Measured from the pool floor and the centre, travel along Y, this upper shell of a pool cleaner ducts the pump's water and meets its tub at height 64 on a 350 mm circle with flanks 330 mm apart, where a tongue stands 2.9 mm inside the edge, a key 7 mm wide and 4 mm high stands at the front and rear edges, and 27 mm latch hooks grip at radius 169, height 71, on the diagonals. It carries a turret (3.5 mm screws in 7 mm bosses at radius 66 on the diagonals, seats at 133.5), a sealed pod (3.5 mm screws at radius 76.5, 55 degrees either side of X, seats at 81) and a fin on 8 mm shafts along X at height 118, whose 28 mm weights hang 29 mm lower at X 86 to 99 and swing 30 degrees each way; it surrounds a 50 mm impeller at 106 to 120, guides a diverter skirt of 58.4 mm bore from 107 up, and holds down a filter tray with its top at 67. Each of the 50,000 a year must bear an 85 N lift and a 0.8 m carton drop.

Polycarbonate suits the drop and the lift, and one injection moulding joins shell, duct and bearings. Walls are 2.5 mm. The two side grooves end at height 70 outside but at 67.5 inside, which leaves 2.6 mm at their feet; if both ended at 67.5, only 0.7 mm would join the wall there, and a drop on the flank could start a crack. The duct's bore is about 52 mm, which leaves the impeller just over 1 mm a side, and a land 57.8 mm across at its foot guides the diverter.

The fin's weights swing in two wells. Their floors lie at 70 mm, 5 mm under the weights, so grit can settle clear of them; ribs in the wells stop the swing at 30°. Small holes drain wells and pan, and two vents let trapped air out.

Hollow posts take the turret's screws from below, and two of them have sockets that centre it. The pod's bosses have pilots of about 3.05 mm for the 3.5 mm screws, because PC cracks round a tight thread. At each latch a sloped bead leads the hook in, inside a scallop that gives a finger room.

CAD program (build123d, mm):

```python
"""Dome."""

import functools
import math
from build123d import *

WALL = 2.5
DRAFT = 1
RIB_DRAFT = 0.6
CORNER_R, ROOT_R = 1.2, 0.6  # inside corners between walls, and roots of ribs and bosses
PLAY = 0.2  # a side, in wet plain bearings
BODY_R = 175
HALF_WIDTH = 165
FLANK_R = 550
JOINT_Z = 64  # dome on tub
BIG_CLEAR = 3.9
BIG_BOSS = 7
BIG_PILOT_PC = 3.05
KEY_W, KEY_H, KEY_DRAFT = 7, 4, 4
END_WHEEL_Y = 141
LATCH_R, LATCH_Z = 169, 45
LATCH_W = 27
LATCH_H = 27.2
LATCH_T = 1.4
NOTCH_R, NOTCH_W = 172.3, 27.8
HOOK_DRAW = 0.4
BEAD_Z = LATCH_Z + LATCH_H - LATCH_T + HOOK_DRAW
CROWN_CENTRE, CROWN_R, SHOULDER_R, FLANK_BLEND = (76, 14), 114.5, 10, 12
GROOVE_DEEP, GROOVE_W, SIDE_GROOVE_W, SIDE_GROOVE_Z = 1.8, 8, 5, 70
SCALLOP_AT, SCALLOP_R, LEDGE_Z, STEP_R, STEP_Z = 166.5, 14.5, 69.5, 156.5, 70.7
WELL_X, WELL_R, WELL_IN_R, WELL_CORNER = 86.5, 33.5, 82.6, 2.5
WELL_Z = 70  # 5 mm under the weight, as a sump for grit
TOP_Z = 130
PAN_R, PAN_Z = 80.2, 104.5  # the pump's pan under the turret
DUCT_R, DUCT_Z, LAND_Z, LAND_PLAY = 26, 136.5, 111, 0.3
POST_AT, POST_D, POST_Z, DOWEL_H = 66, 12, 133.5, 2
HANGER_AT, HANGER_ANGLES = 76.5, (55, 125, 235, 305)
SADDLE_X, WEEP_D, WELL_WEEP_D, VENT_Y, VENT_Z = 55, 3, 2, 75.5, 126
HOLD_AT, HOLD_T = 46, 1.5  # ribs that hold the filter tray down
FRAME_W = 40
PIVOT_Z, PIVOT_D, FIN_SWING = 118, 8, 30
WEIGHT_D = 28
WEIGHT_X = 99
WEIGHT_ARM = 29
SHROUD_R = 29.2
TRAY_T = 3
TRAY_BAY_R = 31.5
FLANGE_Z = 77
EAR_Z = FLANGE_Z + 4
SUB, KEEP = Mode.SUBTRACT, Mode.INTERSECT
ALONG_Y = Plane(origin=(0, 0, 0), x_dir=(-1, 0, 0), z_dir=(0, 1, 0))
SIDES = [Rot(Z=0), Rot(Z=180)]


def polar(radius, angle):
    return radius * math.cos(math.radians(angle)), radius * math.sin(math.radians(angle))


def lean(height, angle=DRAFT):
    return height * math.tan(math.radians(angle))


def outline(*corners):
    """A polygon; a third number rounds that corner."""
    turn = sum(a[0] * b[1] - a[1] * b[0] for a, b in zip(corners, corners[1:] + corners[:1]))
    with BuildSketch() as sketch:
        Polygon(*[corner[:2] for corner in corners[::1 if turn > 0 else -1]], align=None)
        for u, v, *radius in corners:
            if radius:
                fillet(sketch.vertices().sort_by_distance((u, v, 0))[0], radius[0])
    return sketch.sketch


def patch(u0, u1, v0, v1, *radius):
    return outline((u0, v0, *radius), (u1, v0, *radius), (u1, v1, *radius), (u0, v1, *radius))


def drafted(shape, start, end, angle=DRAFT, plane=Plane.XY):
    """The shape drawn from start to end along the plane's normal, narrowing on its way."""
    with BuildPart() as body:
        extrude(shape, abs(end - start), dir=(0, 0, 1))
        if angle:
            draft(body.faces() - body.faces().filter_by(Plane.XY), Plane.XY, angle)
    return plane.offset(start).location * (body.part if end > start else body.part.mirror(Plane.XY))


def prism(shape, start, end, plane=Plane.XY):
    return drafted(shape, start, end, 0, plane)


def nosed(solid, radius, end=-1):
    """The solid with the rim of its top face rounded; end 0 takes its bottom face."""
    with BuildPart() as body:
        add(solid)
        fillet(body.faces().sort_by(Axis.Z)[end].edges(), radius)
    return body.part


def turned(*corners):
    """A profile of radii and heights, turned about Z."""
    with BuildPart() as body:
        with BuildSketch(Plane.XZ):
            add(outline(*corners))
        revolve(axis=Axis.Z)
    return body.part


def pin(d, start, end, angle=0, at=(0, 0), plane=Plane.XY):
    """A round pin or boss, d across at start; a positive angle narrows it toward end."""
    return plane.location * Pos(*at) * turned((0, start), (d / 2, start), (d / 2 - lean(abs(end - start), angle), end), (0, end))


def pilot(d, mouth, end, at=(0, 0)):
    """The cored hole for a tapping screw."""
    return pin(d + 0.1, mouth, end, RIB_DRAFT, at)


def latch_places():
    return PolarLocations(0, 4, 45)


@functools.cache
def dome_skin(inset=0):
    """The plain dome, that far under its skin: a ring-shaped crown on a skirt, blended into the two flanks."""
    (centre_r, centre_z), radius, low = CROWN_CENTRE, CROWN_R - inset, JOINT_Z - inset
    with BuildPart() as skin:
        with BuildSketch(Plane.XZ) as section:
            with Locations(CROWN_CENTRE):
                Circle(radius)
            add(patch(0, centre_r, centre_z, centre_z + radius))
            add(outline((0, low), (BODY_R - inset, low), (BODY_R - inset - lean(80, 2), low + 80), (0, low + 80)), mode=KEEP)
            fillet(section.vertices().sort_by(Axis.X)[-2], SHOULDER_R - inset)
        revolve(axis=Axis.Z)
    with BuildPart() as flanked:
        add(Rot(Z=90) * skin.part)
        for side in (1, -1):
            add(Pos(side * (HALF_WIDTH - FLANK_R), 0) * Rot(Z=90) * pin(2 * (FLANK_R - inset), low, TOP_Z, 2), mode=KEEP)
        flanks = [face for face in flanked.faces().filter_by(GeomType.CONE) if abs(face.center().Y) < 1 and face.bounding_box().size.X < 20]
        fillet([edge for face in flanks for edge in face.edges() if edge.center().Z > low + 0.1], FLANK_BLEND - inset)
    return flanked.part


def well_plan(inset):
    with BuildSketch() as sketch:
        with Locations(Location((WELL_X, 0, 0), 180)):
            Circle(WELL_R + inset)
        with Locations(Rot(Z=180)):
            Circle(WELL_IN_R - inset, mode=SUB)
        fillet(sketch.vertices(), WELL_CORNER + inset)
    return sketch.sketch


def scallop(inset, floor=LEDGE_Z):
    wide = SCALLOP_R + inset + lean(TOP_Z - LEDGE_Z)
    arch = outline((SCALLOP_AT - wide, -wide, wide - 0.5), (190, -wide), (190, wide), (SCALLOP_AT - wide, wide, wide - 0.5))
    return nosed(drafted(arch, TOP_Z, floor - inset), CORNER_R + inset, 0)


def dome_hollows(inset, recess):
    """The pump's pan, the fin's wells and a recess for each latch."""
    pan = turned((0, PAN_Z - inset), (PAN_R + inset - lean(TOP_Z - PAN_Z), PAN_Z - inset, CORNER_R + inset), (PAN_R + inset, TOP_Z), (0, TOP_Z))
    well = nosed(drafted(well_plan(inset), TOP_Z, WELL_Z - inset), CORNER_R + inset, 0)
    return [pan, *[side * well for side in SIDES], *[place * recess for place in latch_places()]]


def chimney(inset):
    """It leads the dome's air under the turret."""
    half, edge = WEEP_D / 2 + 0.7 + WALL - inset, 0.5 + WALL - inset
    return nosed(drafted(patch(-half, half, VENT_Y - half, PAN_R + 3 * WALL, half - 0.6), PAN_Z - inset - 1, VENT_Z - inset), edge)


def latch_notch(inset):
    return drafted(patch(NOTCH_R - inset - 0.3, 190, -NOTCH_W / 2 - inset - 0.2, NOTCH_W / 2 + inset + 0.2), LEDGE_Z + 4, JOINT_Z - 4)


def dome_body():
    """The dome from outside; each latch's scallop has a step at the back of its ledge."""
    step = drafted(patch(WELL_X, STEP_R, -2 * SCALLOP_R, 2 * SCALLOP_R), LEDGE_Z - 1, STEP_Z + 2, 2)
    with BuildPart() as body:
        add(dome_skin())
        add(dome_hollows(0, scallop(0, STEP_Z) + (scallop(0) - step)), mode=SUB)
        with PolarLocations(0, 2):
            add(chimney(0))
        fillet(body.edges(Select.NEW), ROOT_R)
        with latch_places():
            add(latch_notch(0), mode=SUB)
    return body.part


def grooves(inset):
    """The ways of the four grooves; those under the jets flare at both ends."""
    half, side = GROOVE_W / 2 + inset, SIDE_GROOVE_W / 2 + inset
    flank = [(FRAME_W / 2 + inset, 70), (FRAME_W / 2 + inset, 98 + inset, 3), (half, 105 + inset, 16 - inset), (half, 171 - inset), (half + 2.8, 173 - inset), (half + 2.8, 180)]
    end = prism(outline(*flank, *[(-u, *rest) for u, *rest in flank[::-1]]), JOINT_Z - 5, TOP_Z)
    foot = SIDE_GROOVE_Z - inset  # lower inside than outside, which keeps the wall whole at the groove's foot
    side += lean(TOP_Z - foot, RIB_DRAFT) / 2
    return end, drafted(patch(WELL_X + 20, 180, -side, side), TOP_Z, foot, RIB_DRAFT)


def dome_room(inset=WALL):
    """What the dome holds, that far inside its skin, with its corners rounded."""
    with BuildPart() as room:
        add(dome_skin(inset))
        with PolarLocations(0, 2):
            for way in grooves(inset):
                add(way - dome_skin(inset + GROOVE_DEEP), mode=SUB)
        add(dome_hollows(inset, scallop(inset)), mode=SUB)
        fillet([edge for edge in room.edges(Select.NEW) if edge.length > 2 * GROOVE_DEEP], CORNER_R)
        with PolarLocations(0, 2):
            add(chimney(inset))
        with latch_places():
            add(latch_notch(inset), mode=SUB)
    return room.part


def key_notch():
    low, high, half = JOINT_Z - 3, JOINT_Z + KEY_H + 0.3, KEY_W / 2 + PLAY
    foot, top = half + lean(JOINT_Z - low, KEY_DRAFT), half - lean(high - JOINT_Z, KEY_DRAFT)
    return prism(outline((-foot, low), (foot, low), (top, high, 0.5), (-top, high, 0.5)), BODY_R - 6, BODY_R + 2, ALONG_Y)


def post_places():
    return PolarLocations(POST_AT, 4, 45)


def tray_ribs():
    """Suction lifts the filter tray against these, beside and behind one end wheel and one side wheel."""
    low, half, bay = JOINT_Z + TRAY_T + PLAY, HOLD_T / 2, END_WHEEL_Y - TRAY_BAY_R
    plans = [patch(-1, 1, bay - 10, bay - 1)]
    for side in (1, -1):
        across = side * HOLD_AT - half, side * HOLD_AT + half
        plans += [patch(*across, BODY_R - 18, BODY_R), patch(HALF_WIDTH - 13, HALF_WIDTH, *across), patch(bay - 6, bay + 1, side * 8 - half, side * 8 + half)]
    return [drafted(rib, low, TOP_Z, -RIB_DRAFT) for rib in plans]


@functools.cache
def make_dome():
    floor = PAN_Z - WALL
    stop = WEIGHT_ARM * math.sin(math.radians(FIN_SWING)) + WEIGHT_D / 2
    stop_z = PIVOT_Z - WEIGHT_ARM * math.cos(math.radians(FIN_SWING))
    with BuildPart() as room:
        add(dome_room())
        with PolarLocations(0, 2):
            add(tray_ribs(), mode=SUB)
    with BuildPart() as dome:
        add(dome_body())
        with PolarLocations(0, 2):
            for way in grooves(0):
                add(way - dome_skin(GROOVE_DEEP), mode=SUB)
            add(key_notch(), mode=SUB)
        add(room.part, mode=SUB)
        with latch_places():  # the hook rides up the bead's slope and snaps over it, just past centre; a finger has room between it and the step
            bead = outline((LATCH_R - 0.1, LEDGE_Z), (NOTCH_R - 0.3, LEDGE_Z), (LATCH_R + 0.8, BEAD_Z, 0.6), (LATCH_R + 0.3, BEAD_Z, 0.3))
            add(prism(bead, -LATCH_W / 2 + 1, LATCH_W / 2 - 1, Plane.XZ))
        add(pin(2 * (DUCT_R + WALL + 0.1), PAN_Z, DUCT_Z, RIB_DRAFT))
        land = SHROUD_R - LAND_PLAY  # the diverter's lower bearing
        add(turned((0, PAN_Z - 0.5), (land + 0.03, PAN_Z - 0.5), (land - 0.05, LAND_Z), (land - 0.8, LAND_Z + 2), (0, LAND_Z + 2)))
        fillet(dome.edges(Select.NEW).group_by(Axis.Z)[0], CORNER_R)
        add(turned((0, floor), (DUCT_R + 2, floor), (DUCT_R + 0.35, floor + 2), (DUCT_R, DUCT_Z), (0, DUCT_Z)), mode=SUB)
        with post_places():  # hollow posts for the turret's screws
            add(pin(POST_D + 0.7, PAN_Z - 0.5, POST_Z, RIB_DRAFT))
            fillet(dome.edges(Select.NEW), CORNER_R)
            add(nosed(pin(POST_D - 3.7, floor, POST_Z - WALL, RIB_DRAFT), 0.5), mode=SUB)
            add(pin(BIG_CLEAR, POST_Z - WALL, POST_Z), mode=SUB)
        with PolarLocations(POST_AT, 2, 45):  # two of them take the turret's bosses as dowels
            bore, top = BIG_BOSS / 2 + 0.15, POST_Z + DOWEL_H
            add(turned((bore, POST_Z), (POST_D / 2 - 0.2, POST_Z), (POST_D / 2 - 0.25, top), (bore + 0.6, top), (bore + 0.03, top - 0.6)))
        with Locations(*[polar(HANGER_AT, angle) for angle in HANGER_ANGLES]):  # the pod hangs on four bosses
            add(pin(BIG_BOSS, EAR_Z, floor + 1, -RIB_DRAFT))
            fillet(dome.edges(Select.NEW), ROOT_R)
            add(pilot(BIG_PILOT_PC, EAR_Z, floor), mode=SUB)
        with PolarLocations(0, 2):  # bearings and stops of the fin
            add(drafted(patch(SADDLE_X, SADDLE_X + 2, -7, 7), PAN_Z - 0.5, PIVOT_Z + 2, RIB_DRAFT))
            fillet(dome.edges(Select.NEW), ROOT_R)
            bore, flare = PIVOT_D / 2 + PLAY, lean(TOP_Z - PIVOT_Z)
            add(pin(2 * bore, SADDLE_X - 1, WELL_X, at=(0, PIVOT_Z), plane=Plane.YZ), mode=SUB)
            add(prism(outline((-bore, PIVOT_Z), (bore, PIVOT_Z), (bore + flare, TOP_Z), (-bore - flare, TOP_Z)), SADDLE_X - 1, WELL_X, Plane.YZ), mode=SUB)
            for side in (1, -1):
                face = stop - lean(stop_z - WELL_Z, RIB_DRAFT)
                add(drafted(patch(WEIGHT_X - 8, WEIGHT_X - 5.8, side * face, side * (WELL_R + 0.3)), WELL_Z - 0.5, stop_z + 4, RIB_DRAFT))
                fillet(dome.edges(Select.NEW), ROOT_R)
            add(pin(WELL_WEEP_D, WELL_Z - WALL, WELL_Z, at=(WELL_X + 20, 0)), mode=SUB)  # wells and pan drain
            add(pin(WEEP_D, floor, PAN_Z, at=(0, PAN_R - 16)), mode=SUB)
            add(pin(WEEP_D, VENT_Z - WALL - 1, VENT_Z, at=(0, VENT_Y)), mode=SUB)  # the air leaves here as it sinks
    return dome.part


result = make_dome()
```
